- Softens the contact where a robot arm's shoulder reaches the end of its travel.
- Sits on a flat metal face 7 mm wide, with at least 22 mm of straight length.
- Meets the square edge of an aluminium plate, flat over 6 mm of its thickness.
- At the end of travel the two metal faces are 1 mm apart.
- Two pads touch at each end of travel and share 36 N m, 28 mm from the axis.
- Dry room, 15 to 30 °C, traces of grease.
- 1,200 a year.

With 1 mm between the faces, the pad is 1 mm sheet: it takes the click and the marks out of the contact but can't store much energy, so a fast run into the stop still has to be tested.

Each pad carries 36 / 0.028 / 2 = 640 N. At 15 × 6 mm that is 7.1 MPa, high for rubber but brief, and a thin pad held by glue on one side has little room to spread. The 6 mm width matches the flat of the plate's edge; the 15 mm length leaves space at both ends for placing it by hand.

NBR stands the grease. The outline is laser cut from sheet, with 1 mm corners so that they don't lift and start to peel.

The part in FreeCAD (millimetres):

```python
"""Stop pad."""

import FreeCAD as App
import Part
from FreeCAD import Vector

STOP_PAD = (15, 6, 1)


def rectangle(x0, x1, y0, y1, z0, z1, r):
    box = Part.makeBox(x1 - x0, y1 - y0, z1 - z0, Vector(x0, y0, z0))
    upright = [e for e in box.Edges if e.BoundBox.ZLength > (z1 - z0) / 2]
    return box.makeFillet(r, upright)


def stop_pad():
    return rectangle(-STOP_PAD[0] / 2, STOP_PAD[0] / 2, -STOP_PAD[1] / 2, STOP_PAD[1] / 2, 0, STOP_PAD[2], 1)


pad = stop_pad()

result = pad
Part.show(result)
```
